- Job: joins one arm of a heavy drone to the block at its centre. Distances run outward along the arm from the craft's centre.
- Block: 6061, its 60 mm square face at 40 mm, with a 48 mm bore 12 mm deep and a 36 mm cable port behind it.
- Arm: carbon tube with glass cloth on both faces, 50 mm outside and 46 mm inside, starting at 97 mm. Its top has 4.2 mm holes at 135 and 150 mm for M4 screws, which set the arm's angle.
- A clamp grips the tube from 178 to 250 mm and must not crush it.
- Load: 854 N upward at 1,000 mm at peak thrust, held down by the clamp at 214 mm.
- A bundle of leads about 20 mm across passes through.
- 120 a year, used outdoors.

Between clamp and block the bending is constant: 854 N × 0.786 m = 671 N m. The joint must also never work loose, so I weld this piece to the block and make it of the same 6061, turned from tube.

An 11 mm long pilot of 47.95 mm centres it in the bore, with 1 mm left at the bottom. A 50 mm collar sits on the block's face and reaches to 97 mm, where the carbon tube butts against it. With a 38 mm bore, the collar sees 82 MPa beside the weld. The weld itself is thinner. It must be a 5 mm fillet all round, out to the edges of the block's face, with 5356 filler: its 3.5 mm throat then sees 88 MPa and is good for about 130. A 3 mm fillet would see about 150 and break.

From there it is 45.9 mm across and fills the tube as far as 250 mm, the clamp's outer end, so the clamp squeezes carbon backed by metal. If it carried all the bending, it would see about 145 MPa at the screw holes, well away from the weld's heat.

The two M4 threads are made after welding, so that they set the arm's angle truly.

Glass cloth keeps the tube's faces off the bare aluminium, but its cut end and the edges of its holes are raw carbon, which corrodes aluminium in the wet. So I have them sealed with epoxy, wiped thin so that the M4 screws still pass, and cured before the tube goes on. The program's notes give this sealing and the weld's size and filler.

The part in FreeCAD (millimetres):

```python
"""Hub spigot. Reaches on under the root clamp, so that the carbon tube isn't crushed.
Weld to the block: 5 mm fillet all round the collar, 5356 filler.
Carbon tube: cut end and hole edges sealed with thin epoxy, cured before it goes on.
z runs outward from the pilot's end, 29 mm from the craft's centre; the arm's top is at -x."""

import FreeCAD as App
import Part
from FreeCAD import Vector

TUBE_D = 50
CORE = 80
CORE_SOCKET = 48
CORE_REGISTER = 12
SPIGOT_BORE, SPIGOT_SHOULDER, SPIGOT_END, SPIGOT_D, SPIGOT_SCREW = 38, 97, 250, 45.9, 135
SPIGOT_PILOT, SPIGOT_PILOT_L = CORE_SOCKET - 0.05, CORE_REGISTER - 1
SPIGOT_START = CORE / 2 - SPIGOT_PILOT_L
STAY_R = 150


def holes(shape, places, d, depth):
    return shape.cut([Part.makeCylinder(d / 2, depth, place, Vector(1, 0, 0)) for place in places])


def turned(profile):
    """Revolves (radius, z) points about z."""
    points = [Vector(r, 0, z) for r, z in profile]
    section = Part.Face(Part.makePolygon(points + points[:1]))
    return section.revolve(Vector(0, 0, 0), Vector(0, 0, 1), 360)


SPIGOT_L, SPIGOT_STEP = SPIGOT_END - SPIGOT_START, SPIGOT_SHOULDER - SPIGOT_START
SPIGOT_OUTSIDE = [(SPIGOT_D / 2 - 1, SPIGOT_L), (SPIGOT_D / 2, SPIGOT_L - 1), (SPIGOT_D / 2, SPIGOT_STEP), (TUBE_D / 2, SPIGOT_STEP)]
SPIGOT_FOOT = [(SPIGOT_PILOT / 2 - 0.5, 0), (SPIGOT_PILOT / 2, 0.5), (SPIGOT_PILOT / 2, SPIGOT_PILOT_L), (TUBE_D / 2, SPIGOT_PILOT_L)]
SPIGOT_HOLES = [Vector(-TUBE_D / 2, 0, r - SPIGOT_START) for r in (SPIGOT_SCREW, STAY_R)]  # they clock the arm, so they are drilled once the spigot is welded to the block

spigot = turned([(SPIGOT_BORE / 2, SPIGOT_L - 1), (SPIGOT_BORE / 2 + 1, SPIGOT_L), *SPIGOT_OUTSIDE, *SPIGOT_FOOT[::-1], (SPIGOT_BORE / 2, 0)])
spigot = holes(spigot, SPIGOT_HOLES, 4, TUBE_D / 2)

result = spigot
Part.show(result)
```
